The bell is the top of an outrunner motor's rotor. This one turns clockwise from above, at 22,500 rpm, and carries a propeller that is changed by hand. 4,000 a year.

Datum: motor axis, arm's top face at z = 0.

- Shaft: 2.01 mm across, its top at z = 16.5. A washer on the upper bearing ends at z = 11.
- Steel ring: bore 16 mm, outside 17.6 mm, from z = 3 to 10.5. Twelve magnets inside it, 3 mm wide, end at z = 9.5 and must be evenly spaced.
- The fixed windings reach z = 10.5 and need cooling air.
- Propeller: its hub rests at z = 13 and is 7.5 mm high. It has an M5 x 0.8 thread in its lower 6.5 mm.
- 2.8 N of lift, 0.027 N m of drag. Drag must tighten the propeller.

Drag turns the propeller anticlockwise against this bell, so the M5 stud is cut left-hand. It ends 3 mm above the hub, which makes it easy to find by hand. A relief of 3.9 mm diameter and 1.2 mm length at its foot lets the hub seat fully on the 9 mm face.

Stud, shaft bore and ring spigot must run true together, so they are turned. I take 7075-T6, because the shaft's bore leaves a wall of only 0.95 mm at the relief. The bore steps down to 1.6 mm at z = 16.5, and the shaft stops on that rim.

The spigot is 16.03 mm, a press fit in the ring. Twelve pockets 3.1 mm wide are milled into its edge and space the magnets.

The roof's underside is at z = 11, 0.5 mm over the windings. Six windows let air through. The spokes between them are 1.15 mm wide at the narrowest, and each carries about 27/5.9/6 = 0.8 N.

The part in CadQuery (millimetres):

```python
"""Bell CW. The stud's M5 is right-hand on the anticlockwise motors and left-hand on the clockwise ones, so that drag holds the propellers down.

The teeth of the spigot space the magnets. The finished rotor is balanced to G2.5 with putty between them"""

import math

import cadquery as cq

M5 = (5, 0.8)
BELL_D, RING_BORE, RING_Z, RING_H = 17.6, 16, 3, 7.5
STATOR_H = 6
STATOR_Z = 3.5
MAGNETS = 12
MAGNET_POCKET_W = 3.1  # between the teeth of the bell's spigot
TUBE_TOP = 10.7
SHAFT_D = 2
SHAFT_Z = -1.5
SHAFT_L = 18
WASHER_T = 0.3
PILOT_D, PILOT_EXTRA = 1.6, 0.7  # the drilled hole behind the shaft's seat; the shaft's end face lands on its rim
SPIGOT_L, SPIGOT_BORE, RING_PRESS = 1.9, 14.4, 0.03
SEAT_D, SEAT_Z, STUD_L = 9, 13, 10.5  # M5 propeller stud
STUD_RELIEF_D, STUD_RELIEF_L = 3.9, 1.2
WINDOWS, WINDOW_R, WINDOW_W, WINDOW_ARC = 6, 5.9, 2.3, 26
BELL_FLOOR = TUBE_TOP + WASHER_T
SHAFT_SEAT_L = SHAFT_Z + SHAFT_L - BELL_FLOOR


def polar(radius, angle):
    return radius * math.cos(math.radians(angle)), radius * math.sin(math.radians(angle))


def turned(profile):
    """A body of revolution about z from (radius, z) corners."""
    return cq.Workplane("XZ").polyline(profile).close().revolve(360, (0, 0, 0), (0, 1, 0))


def bell_profile():
    """The bell's outside as (radius, z), from the stud's end down to the spigot's face."""
    r, rim, top, stud = BELL_D / 2, RING_Z + RING_H, SEAT_Z + STUD_L, M5[0] / 2
    spigot, relief = (RING_BORE + RING_PRESS) / 2, STUD_RELIEF_D / 2
    return [(stud - 0.5, top), (stud, top - 0.5), (stud, SEAT_Z + STUD_RELIEF_L), (relief, SEAT_Z + STUD_RELIEF_L), (relief, SEAT_Z),
            (SEAT_D / 2, SEAT_Z), (SEAT_D / 2, SEAT_Z - 0.6), (r - 1, rim + 1.4), (r, rim + 0.4), (r, rim),
            (spigot, rim), (spigot, rim - SPIGOT_L + 0.2), (spigot - 0.1, rim - SPIGOT_L)]


outside, bore, pilot, seat = bell_profile(), SHAFT_D / 2, PILOT_D / 2, BELL_FLOOR + SHAFT_SEAT_L
inside = [(SPIGOT_BORE / 2, outside[-1][1]), (SPIGOT_BORE / 2, BELL_FLOOR), (bore + 0.15, BELL_FLOOR), (bore, BELL_FLOOR + 0.15),
          (bore, seat), (pilot, seat), (pilot, seat + PILOT_EXTRA), (0, seat + PILOT_EXTRA + 0.6 * pilot), (0, outside[0][1])]
bell = turned(outside + inside)

inner, outer, half = WINDOW_R - WINDOW_W / 2, WINDOW_R + WINDOW_W / 2, WINDOW_ARC / 2
window = (
    cq.Workplane("XY", origin=(0, 0, BELL_FLOOR))
    .moveTo(*polar(outer, -half))
    .threePointArc((outer, 0), polar(outer, half))
    .tangentArcPoint(polar(inner, half), relative=False)
    .threePointArc((inner, 0), polar(inner, -half))
    .tangentArcPoint(polar(outer, -half), relative=False)
    .close()
    .extrude(SEAT_Z - BELL_FLOOR)
)
for k in range(WINDOWS):
    bell = bell.cut(window.rotate((0, 0, 0), (0, 0, 1), k * 360 / WINDOWS))

pocket = (
    cq.Workplane("XY", origin=(SPIGOT_BORE / 2, 0, STATOR_Z + STATOR_H))
    .rect(BELL_D - SPIGOT_BORE, MAGNET_POCKET_W)
    .extrude(-SPIGOT_L)
)
for k in range(MAGNETS):
    bell = bell.cut(pocket.rotate((0, 0, 0), (0, 0, 1), k * 360 / MAGNETS))

result = bell
```
